This is the link between a robot's shoulder and elbow, 600 mm apart. Measure from the shoulder axis and the link's underside.

The shoulder gear's output enters from below: 110 mm across, its face at height 2, sixteen M5 on a 100 mm circle. The elbow gear's enters from above: 85 mm across, face at height 68, sixteen M4 on a 77 mm circle. Both sets of screws go in from the link's side.

Two stop pins with 30 mm shanks stand in it, one projecting down at x 94, one up at x 489. Each may take 60 kN sideways, up to 11 mm outside the surface. To narrow the swing, an installer can put an M16 cap screw into the underside, 94 mm from the shoulder axis and 32° to either side of the centre line.

A cap closes each end, on four M4 placed 68 mm either side of the centre line and 28 mm above and below mid-height. Each gear needs a way in on its axis, for grease and to the screw on its motor's shaft.

The shoulder carries 550 N·m of tilt and 395 N·m of twist; sag at the tool matters, with 20 kg hung 400 mm beyond the elbow. Apart from the pins, stay between heights −1 and 71, and within 76 mm of the centre line. 300 a year.

Stiffness for little weight calls for a closed box, and a constant section makes it an extrusion in 6061-T6. It is 150 × 70 mm with 6 mm sides and 12 mm floors. The floors do the bending work and leave 10 mm under the gear screws after the 2 mm locating recesses.

The full section has about 3.2 × 10⁶ mm⁴. With 20 kg at the tool, the link's bending lets it sag about 0.3 mm, a little more with the openings.

Screws and driver reach the gears through a 114 mm hole above the shoulder and a 90 mm hole below the elbow. Both have recesses for flush lids.

Each pin bore is 63 mm deep. It passes through the near floor and 5 mm into the far one, so the pin is held at two places and doesn't bend one wall: 60 kN, 11 mm outside, becomes about 79 kN on the near floor and 19 kN the other way on the far one. An M24 thread on each gear axis takes a plug.

The model, in CadQuery:

```python
"""Inner arm."""

import math
import cadquery as cq

FINE_PITCH = {24: 1.5}
PITCH = {3: 0.5, 4: 0.7, 5: 0.8, 6: 1.0, 8: 1.25, 10: 1.5, 16: 2.0} | FINE_PITCH  # ISO 261
CLEAR = {3: 3.4, 4: 4.5, 5: 5.5, 6: 6.6, 10: 11}  # ISO 273 medium
COUNTERSINK = {3: 6.8, 6: 13.6}  # for ISO 10642
LEAD_IN = 0.5


class Holes:
    """Like holes, sunk into a face whose normal points out of the metal."""

    def __init__(self, face, points, d, depth, tapped=False, through=False):
        self.face = face
        self.points = points
        self.d = d
        self.depth = depth
        self.tapped = tapped
        self.through = through


class Gear:
    def __init__(self, output_d, output_pcd):
        self.output_d = output_d
        self.output_pcd = output_pcd


def circle_of(pcd, count, start=0.0, x=0.0):
    return [(x + pcd / 2 * math.cos(a), pcd / 2 * math.sin(a)) for a in (math.radians(start + 360 * k / count) for k in range(count))]


def both_sides(xs, y):
    return [(x, side * y) for x in xs for side in (1, -1)]


def top(z):
    return cq.Plane((0, 0, z), (1, 0, 0), (0, 0, 1))


def underside(z):
    return cq.Plane((0, 0, z), (1, 0, 0), (0, 0, -1))


INNER_LINK = 600
J1_GEAR = Gear(110, 100)
J2_GEAR = Gear(85, 77)
OUTPUT_SCREWS = 16
GEAR_RECESS = 2
J1_PIN_X = 94
J2_PIN_X = -111
PIN_SHANK = 30
PIN_SEAT = 63
ARM_TAIL, ARM_TIP, ARM_HEIGHT, ARM_EDGE_R = -95, 677, 70, 6
ARM_WIDTH, ARM_FLOOR, ARM_SIDE, ARM_VOID_R = 150, 12, 6, 8
CAP_SCREWS = both_sides((-68, 68), 28)
SHOULDER_LID, SHOULDER_LID_R, SHOULDER_LID_T, SHOULDER_WAY = (150, 130), 14, 1.5, 114
ELBOW_LID_D = 116
ELBOW_LID_T = 3
ELBOW_WAY = 90
J1_OUTPUT_HOLES = Holes(underside(GEAR_RECESS), circle_of(J1_GEAR.output_pcd, OUTPUT_SCREWS), CLEAR[5], ARM_FLOOR - GEAR_RECESS, through=True)
J2_OUTPUT_HOLES = Holes(top(ARM_HEIGHT - GEAR_RECESS), circle_of(J2_GEAR.output_pcd, OUTPUT_SCREWS, x=INNER_LINK), CLEAR[4], ARM_FLOOR - GEAR_RECESS, through=True)
SHOULDER_LID_TAPS = Holes(top(ARM_HEIGHT - SHOULDER_LID_T), both_sides((-56, 56), 56), 4, ARM_FLOOR - SHOULDER_LID_T, True, True)
ELBOW_LID_PCD = 102
ELBOW_LID_TAPS = Holes(underside(ELBOW_LID_T), circle_of(ELBOW_LID_PCD, 4, 45, INNER_LINK), 3, ARM_FLOOR - ELBOW_LID_T, True, True)
J1_PIN_BORE = Holes(underside(0), [(J1_PIN_X, 0)], PIN_SHANK, PIN_SEAT)
J2_PIN_BORE = Holes(top(ARM_HEIGHT), [(INNER_LINK + J2_PIN_X, 0)], PIN_SHANK, PIN_SEAT)
PIN_SCREW_HOLES = [Holes(face, seat.points, CLEAR[6], ARM_HEIGHT - PIN_SEAT, through=True) for face, seat in ((top(ARM_HEIGHT), J1_PIN_BORE), (underside(0), J2_PIN_BORE))]
LIMIT_TAPS = Holes(underside(0), [circle_of(2 * J1_PIN_X, 1, angle)[0] for angle in (-32, 32)], 16, ARM_FLOOR, True, True)
SERVICE_TAPS = [Holes(holes.face, [(x, 0)], 24, holes.depth, True, True) for holes, x in ((J1_OUTPUT_HOLES, 0), (J2_OUTPUT_HOLES, INNER_LINK))]
CAP_TAPS = [Holes(cq.Plane((x, 0, ARM_HEIGHT / 2), (0, 1, 0), (way, 0, 0)), CAP_SCREWS, 4, 10, True) for x, way in ((ARM_TAIL, -1), (ARM_TIP, 1))]


def drill(part, *sets):
    """Sinks sets of holes into the part; a blind thread has its tap drill three pitches deeper."""
    for holes in sets:
        face = cq.Workplane(holes.face)
        part = part.copyWorkplane(face).pushPoints(holes.points).hole(holes.d, holes.depth)
        if holes.tapped and not holes.through:
            pitch = PITCH[holes.d]
            part = part.copyWorkplane(face).pushPoints(holes.points).hole(holes.d - pitch, holes.depth + 3 * pitch)
    return part


def countersink(part, holes, screw):
    return (
        part.copyWorkplane(cq.Workplane(holes.face))
        .pushPoints(holes.points)
        .cskHole(holes.d, COUNTERSINK[screw], 90, holes.depth)
    )


def bore(part, face, d, depth, x=0.0, lead_in=False):
    """An upright bore sunk into a face of the part, with a lead-in chamfer at its mouth if asked for."""
    part = part.cut(cq.Workplane(face).center(x, 0).circle(d / 2).extrude(-depth))
    if lead_in:
        mouth = face.toWorldCoords((x, 0, 0))
        part = part.cut(cq.Workplane(obj=cq.Solid.makeCone(d / 2 + LEAD_IN, d / 2, LEAD_IN, mouth, face.zDir * -1)))
    return part


def arm_bar(width, height, r):
    return (
        cq.Workplane("XY", origin=((ARM_TAIL + ARM_TIP) / 2, 0, ARM_HEIGHT / 2))
        .box(ARM_TIP - ARM_TAIL, width, height)
        .edges("|X")
        .fillet(r)
    )


arm = arm_bar(ARM_WIDTH, ARM_HEIGHT, ARM_EDGE_R).cut(
    arm_bar(ARM_WIDTH - 2 * ARM_SIDE, ARM_HEIGHT - 2 * ARM_FLOOR, ARM_VOID_R)
)
arm = bore(arm, underside(0), J1_GEAR.output_d, GEAR_RECESS, lead_in=True)
arm = bore(arm, top(ARM_HEIGHT), J2_GEAR.output_d, GEAR_RECESS, INNER_LINK, lead_in=True)
arm = bore(arm, top(ARM_HEIGHT), SHOULDER_WAY, ARM_FLOOR)
arm = arm.cut(
    cq.Workplane(top(ARM_HEIGHT - SHOULDER_LID_T))
    .box(*SHOULDER_LID, SHOULDER_LID_T, centered=(True, True, False))
    .edges("|Z")
    .fillet(SHOULDER_LID_R)
)
arm = bore(arm, underside(0), ELBOW_WAY, ARM_FLOOR, INNER_LINK)
arm = bore(arm, underside(0), ELBOW_LID_D, ELBOW_LID_T, INNER_LINK)
arm = drill(arm, J1_OUTPUT_HOLES, J2_OUTPUT_HOLES, SHOULDER_LID_TAPS, ELBOW_LID_TAPS, LIMIT_TAPS, *SERVICE_TAPS, *CAP_TAPS)
arm = bore(arm, underside(0), PIN_SHANK, PIN_SEAT, J1_PIN_X, lead_in=True)
arm = bore(arm, top(ARM_HEIGHT), PIN_SHANK, PIN_SEAT, INNER_LINK + J2_PIN_X, lead_in=True)
for holes in PIN_SCREW_HOLES:
    arm = countersink(arm, holes, 6)

result = arm
```
